Design the current-carrying pin of a five-pole wall plug to IEC 60309-2. It takes 16 A from the socket into a stranded core. Datum: the plug's contact face, z toward the socket.

- In front, a 5 mm round pin enters the socket's contact. The plug's shroud ends at z 37.
- The pin passes a 5.2 mm hole in a plastic floor that reaches back to z -3.
- Behind the floor, a 9.2 mm sleeve runs to a plate at z -20. The plate has a 5.6 mm hole on the pin's axis, and the sleeve a slot 6.6 mm wide for a screwdriver.
- The core ends in a ferrule, 2.5 mm across and 8 mm long. It must be fixed and freed with hand tools, without soldering.
- Plugging in takes up to 100 N over five pins, and pulling out may take as much.
- Damp outdoor air.
- 80,000 a year.

Every surface is round about one axis except a cross hole, so the pin is turned from free-cutting brass, C360. Nickel plating guards it in damp air and against wear in the socket.

The 5 mm shank ends at z 36.5, half a millimetre inside the shroud's rim, with a 1.8 mm radius to find the contact. At 16 A it carries 16/19.6 = 0.8 A/mm².

Behind the floor it grows to a 9 mm head, 17 mm long, which fills the space up to the plate. The floor stops it when the plug is pulled out and the plate when it is pushed in, so the pin needs no fastening of its own.

The head's bore is 3.2 mm wide and 9 mm deep, which takes the whole ferrule. An M3 cross hole, 4.5 mm from the end, puts a clamping screw near the ferrule's middle. The 9 mm head leaves 2.9 mm of wall for its thread.

The model, in OpenSCAD:

```openscad
// Phase pin.

$fn = 96;

SHROUD_L = 37;
PIN_D = 5;
PIN_L = SHROUD_L - 0.5;
PIN_NOSE = 1.8;
FLANGE_T = 3;
HEAD_D = 9;
HEAD_Z = -20;
CLAMP_Z = -15.5;
CLAMP_BORE = 3.2;
CLAMP_DEPTH = 9;

// Points of an arc about c, from angle a0 to a1
function arc(c, r, a0, a1, n = $fn / 4) =
    [for (i = [0 : n]) let (a = a0 + (a1 - a0) * i / n) c + r * [cos(a), sin(a)]];

d = PIN_D;

difference() {
    rotate_extrude()
        polygon(concat(
            [[0, PIN_L]],
            arc([d / 2 - PIN_NOSE, PIN_L - PIN_NOSE], PIN_NOSE, 90, 0),
            [
                [d / 2, -FLANGE_T],
                [HEAD_D / 2, -FLANGE_T],
                [HEAD_D / 2, HEAD_Z],
                [CLAMP_BORE / 2, HEAD_Z],
                [CLAMP_BORE / 2, HEAD_Z + CLAMP_DEPTH],
                [0, HEAD_Z + CLAMP_DEPTH + 0.3 * CLAMP_BORE]
            ]
        ));

    // M3
    translate([0, 0, CLAMP_Z])
        rotate([0, 90, 0])
            cylinder(r = 1.5, h = HEAD_D);
}
```
